Between the copper and the earthed iron of a 220 V servo motor's stator, each of 18 slots needs a lining: 360,000 a year. The slot is 60 mm long. Measured from the motor's axis, it is 4.8 mm wide at 24.5 mm, where the tooth tips begin, and widens at 20 degrees between its sides into a round bottom of 3.31 mm radius centred at 29.99 mm. Fifty-two enamelled wires press against the lining, and a film channel that closes the slot slides in from the end and laps its edges. Everything is later varnished, and the winding reaches about 140 °C.

Copper space is the scarce thing in this slot, so the lining is thin: PET film of 0.25 mm, which takes about 11% of the slot's area. The film must be bought in a grade qualified for 155 °C.

One piece wraps both sides and the round bottom, with no joint where wire could reach iron. Flat, it is about 21 x 64 mm, a plain blank for a steel-rule die, and it is bent hot over a former so that it keeps the slot's shape while wires are drawn in.

It stands 2 mm out of the stack at each end, because the wires bend there over the sheets' sharp edges. Its two long edges stop at 24.5 mm, against the shoulders of the tooth tips, and leave the mouth open for winding. The closing channel then covers them from inside. Varnish fixes it.

The part in build123d (millimetres):

```python
"""Slot liner."""

from math import cos, radians, sin, tan
from build123d import *

STATOR_D = 75
SHEET_T, SHEETS = 0.5, 120
STACK_L = SHEETS * SHEET_T
SLOTS = 18
TOOTH_W = 3.8
YOKE = 4.2
TIP_R = 23.7
WEDGE_R = 24.5
LINER_T = 0.25
CUFF = 2
SLOT_LEAN = radians(180 / SLOTS)
SLOT_CENTRE = (STATOR_D / 2 - YOKE + TOOTH_W / 2) / (1 + sin(SLOT_LEAN))
SLOT_R = SLOT_CENTRE * sin(SLOT_LEAN) - TOOTH_W / 2


def slot_half_width(x, inset=0):
    """Half a slot's width at x from the axis; the teeth beside it are parallel."""
    return x * tan(SLOT_LEAN) - (TOOTH_W / 2 + inset) / cos(SLOT_LEAN)


def slot_shape(start, inset=0):
    """The pear of a slot that lies along +X, from x = start to its round bottom."""
    r = SLOT_R - inset
    x, y = SLOT_CENTRE - r * sin(SLOT_LEAN), r * cos(SLOT_LEAN)
    with BuildSketch() as pear:
        with BuildLine():
            Polyline((x, y), (start, slot_half_width(start, inset)), (start, -slot_half_width(start, inset)), (x, -y))
            ThreePointArc((x, -y), (SLOT_CENTRE + r, 0), (x, y))
        make_face()
    return pear.sketch


with BuildPart() as liner:
    with BuildSketch():
        add(slot_shape(WEDGE_R))
        add(slot_shape(TIP_R, LINER_T), mode=Mode.SUBTRACT)
    extrude(amount=STACK_L / 2 + CUFF, both=True)

result = liner.part
```
